We need 1,000 housings a year for a twin air cylinder that works two feeder blades. Datum: front bottom edge, mid-width; x right, y back, z up; mm.
- Two rods on x ±9.5, z 11.1: 9.25 square plus 0.02 plating, back to y 37.2, 0.05 play; then 6.35 stems.
- A 7 wide, 9.05 high lock slides between them at y 11.5.
- Flat cover at z 15.74, ending at y 38.9; M3 screws at x ±17.9, y 4.8 and 34.9.
- Stem seals, 9.525 across, from y 40.9; 9.56 bushings, 1.8 flanges on y 48.5; 12 mm piston seals behind.
- Cap at y 76.2: M3 screws at x ±18, z 4.9 and 17.3; air at x 0, z 15.6 for the left bore's front, z 6.6 for the right's.
- #6 bolts at x ±18.65, y 12.7 and 46.8; 3/32 in roll pins at y 25.4.
Pressure: 10 bar.

The housing has to guide square rods and hold 10 bar. I mill it from 6061-T6 bar and hardcoat it with PTFE, because the rods slide directly in it.

The front is stepped down to the cover's seat, so both guides are open channels that an end mill can reach. They are 9.36 wide and 9.32 deep; coat and plating leave 0.05 mm of play. Drilled 4 mm reliefs let the square ends into the rounded rear corners. The lock's slot is cut at the same depth, 7.1 wide.

Each bore steps down from the rear: 12 mm, then 9.525 for bushing and seal, then 6.9 round the stem. The first two steps have 30° leads, so that seals enter uncut. Two 2.5 mm galleries run in the 7 mm web. A cross drilling from each side passes through one bore, just behind the flange, into its gallery. Its mouth has a 2.97 mm seat for a pressed 3 mm ball. Both seats are reamed and masked from the hardcoat, which would close them to 2.93 and make the ball 0.07 tight instead of 0.03.

The model, in build123d:

```python
"""Body."""

import math
from build123d import *

BODY_L = 76.2
BODY_W = 45.2
BODY_H = 22.2
STEP_Y = 38.9
EDGE = 0.25  # break on outside edges
MOUTH = 0.15  # break on the mouths of plain and tapped holes
LEAD = 0.3  # lead-in of the ball seats
DRILL_POINT = 118
SIDES = (1, -1)  # rod A on the right, rod B on the left
ROD_PITCH = 19.0
ROD_X = ROD_PITCH / 2
ROD_Z = 11.1
SQUARE = 9.25
STROKE = 12.1  # from pad to pad; the pads add 0.04 at 2 bar and 0.2 at 10
SEAL_LEAD_L, SEAL_LEAD_ANGLE = 0.7, 30  # where a seal passes the end of a stem or bore
SEAL_LEAD = SEAL_LEAD_L * math.tan(math.radians(SEAL_LEAD_ANGLE))
HARDCOAT = 0.04  # half of it grows outward
NICKEL = 0.01
GUIDE_PLAY = 0.05
CHANNEL = SQUARE + 2 * NICKEL + HARDCOAT + GUIDE_PLAY
CHANNEL_DEPTH = CHANNEL - HARDCOAT  # the coat raises floor and deck alike
CHANNEL_R = 3.3  # rear corners
CORNER_D, CORNER_IN, CORNER_Y = 4, 1, 36.85  # drilled reliefs that let the square into those corners, and hold grease
CORNER_HOLES = [(s * ROD_X + t * (CHANNEL / 2 - CORNER_IN), CORNER_Y) for s in SIDES for t in SIDES]
FLOOR_Z = ROD_Z - CHANNEL / 2
DECK_Z = FLOOR_Z + CHANNEL_DEPTH
M3 = (3, 0.5, 2.5)
TAP_DEPTH, TAP_DRILL_DEPTH = 7.5, 9
MOUNT_D = 4.0
MOUNT_ACROSS, MOUNT_ALONG, MOUNT_Y = 37.3, 34.1, 12.7
PIN_D, PIN_Y = 2.47, 25.4  # 2.43 once coated: ASME B18.8.2 asks 2.39 to 2.46
MOUNT_HOLES = [(s * MOUNT_ACROSS / 2, y) for y in (MOUNT_Y, MOUNT_Y + MOUNT_ALONG) for s in SIDES]
PIN_HOLES = [(s * MOUNT_ACROSS / 2, PIN_Y) for s in SIDES]
COVER_SCREW_ACROSS, COVER_SCREW_YS = 35.8, (4.8, 34.9)
COVER_SCREWS = [(s * COVER_SCREW_ACROSS / 2, y) for y in COVER_SCREW_YS for s in SIDES]
BORE_D = 12
PISTON_L = 4.4
PAD_T = 3.5
LOCK_Y = 11.5
SHUTTLE_W = 7
LOCK_SLOT = SHUTTLE_W + HARDCOAT + 0.06
GLAND_D, GLAND_LEAD_L = 9.525, 0.5
GLAND_LEAD = GLAND_LEAD_L * math.tan(math.radians(SEAL_LEAD_ANGLE))
BUSH_L = 4.8
FLANGE_T = 1.8
CUP_ROOM = 2.8
STEM_HOLE_D = 6.9
SPIGOT_L = 2.4
CAP_SCREW_ACROSS, CAP_SCREW_UP = 36, 12.4
CAP_SCREWS = [(s * CAP_SCREW_ACROSS / 2, t * CAP_SCREW_UP / 2) for t in SIDES for s in SIDES]
AIR_D = 2.5
GALLERY_UP = 4.5  # both lie in the middle of the web
GALLERIES = [(0, s * GALLERY_UP) for s in SIDES]
AIR_OVERRUN = 0.3  # a drilling runs this far past the axis of the one it meets
BALL_SEAT_D = 2.97
BALL_SEAT_DEPTH = 2.6
PISTON_IN_Y = BODY_L - SPIGOT_L - PAD_T - PISTON_L  # front face of a retracted piston
BORE_FLOOR_Y = PISTON_IN_Y - STROKE - PAD_T - FLANGE_T
GLAND_FLOOR_Y = BORE_FLOOR_Y - BUSH_L - CUP_ROOM
CROSS_Y = BORE_FLOOR_Y + FLANGE_T + AIR_D / 2  # ahead of the piston seal's foremost place
TO_REAR = (-90, 0, 0)  # turns +z to +y


def point_length(d):
    """Height of a twist drill's cone."""
    return d / 2 / math.tan(math.radians(DRILL_POINT / 2))


def turned(outline):
    """A solid of revolution about z, from (radius, z) corners."""
    with BuildPart(mode=Mode.PRIVATE) as solid:
        with BuildSketch(Plane.XZ):
            with BuildLine():
                Polyline(outline, close=True)
            make_face()
        revolve(axis=Axis.Z)
    return solid.part


def drilling(d, depth):
    """A blind hole down from z = 0, ending in the drill's point."""
    return turned([(0, 0), (d / 2, 0), (d / 2, -depth), (0, -depth - point_length(d))])


def through_hole(d, length, top=MOUTH, bottom=MOUTH):
    """A hole down from z = 0, chamfered at both mouths."""
    r = d / 2
    return turned([(0, 0), (r + top, 0), (r, -top), (r, bottom - length), (r + bottom, -length), (0, -length)])


def screw_hole():
    """A blind M3 thread down from z = 0."""
    r, core = M3[0] / 2, M3[2] / 2
    return turned([(0, 0), (r + MOUTH, 0), (r, -MOUTH), (r, -TAP_DEPTH), (core, -TAP_DEPTH),
                   (core, -TAP_DRILL_DEPTH), (0, -TAP_DRILL_DEPTH - point_length(M3[2]))])


bore_depth, gland_depth = BODY_L - BORE_FLOOR_Y, BODY_L - GLAND_FLOOR_Y
stem_depth = BODY_L - STEP_Y + CHANNEL_R
cylinder = turned([(0, 0), (BORE_D / 2 + SEAL_LEAD, 0), (BORE_D / 2, -SEAL_LEAD_L), (BORE_D / 2, -bore_depth),
                   (GLAND_D / 2 + GLAND_LEAD, -bore_depth), (GLAND_D / 2, -bore_depth - GLAND_LEAD_L),
                   (GLAND_D / 2, -gland_depth), (STEM_HOLE_D / 2, -gland_depth), (STEM_HOLE_D / 2, -stem_depth), (0, -stem_depth)])
gallery = drilling(AIR_D, BODY_L - CROSS_Y + AIR_OVERRUN)
cross_drilling = drilling(AIR_D, BODY_W / 2 + AIR_OVERRUN)
ball_seat = turned([(0, 0), (BALL_SEAT_D / 2 + LEAD, 0), (BALL_SEAT_D / 2, -LEAD), (BALL_SEAT_D / 2, -BALL_SEAT_DEPTH),
                    (0, -BALL_SEAT_DEPTH - point_length(BALL_SEAT_D))])
front_mount, rear_mount = through_hole(MOUNT_D, DECK_Z), through_hole(MOUNT_D, BODY_H)
pin_hole, tapped = through_hole(PIN_D, DECK_Z), screw_hole()
with BuildPart() as body:
    with BuildSketch(Plane.YZ):
        Polygon((0, 0), (BODY_L, 0), (BODY_L, BODY_H), (STEP_Y, BODY_H), (STEP_Y, DECK_Z), (0, DECK_Z), align=None)
    extrude(amount=BODY_W / 2, both=True)
    step_root = body.edges().sort_by_distance((0, STEP_Y, DECK_Z))[0]
    chamfer([e for e in body.edges() if e != step_root], EDGE)
    # Guide channels, and the shuttle's slot between them
    with BuildSketch(Plane.XY.offset(FLOOR_Z)) as guides:
        with Locations([(s * ROD_X, 0) for s in SIDES]):
            Rectangle(CHANNEL, STEP_Y, align=(Align.CENTER, Align.MIN))
        fillet(guides.vertices().group_by(Axis.Y)[-1], CHANNEL_R)
        with Locations(CORNER_HOLES):
            Circle(CORNER_D / 2)
        with Locations((0, LOCK_Y)):
            Rectangle(ROD_PITCH, LOCK_SLOT)
    extrude(amount=CHANNEL_DEPTH, mode=Mode.SUBTRACT)
    # Mounting, pin and cover screw holes
    for hole, places, z in ((front_mount, MOUNT_HOLES[:2], DECK_Z), (rear_mount, MOUNT_HOLES[2:], BODY_H),
                            (pin_hole, PIN_HOLES, DECK_Z), (tapped, COVER_SCREWS, DECK_Z)):
        with Locations([(x, y, z) for x, y in places]):
            add(hole, mode=Mode.SUBTRACT)
    # Cylinders, galleries and cap screw holes, from the rear
    for hole, places in ((cylinder, [(s * ROD_X, 0) for s in SIDES]), (gallery, GALLERIES), (tapped, CAP_SCREWS)):
        with Locations([Location((x, BODY_L, ROD_Z + up), TO_REAR) for x, up in places]):
            add(hole, mode=Mode.SUBTRACT)
    # Cross drillings, each through the front of one bore into the other's gallery
    with Locations([Location((s * BODY_W / 2, CROSS_Y, ROD_Z - s * GALLERY_UP), (0, s * 90, 0)) for s in SIDES]):
        add(cross_drilling, mode=Mode.SUBTRACT)
        add(ball_seat, mode=Mode.SUBTRACT)

result = body.part
```
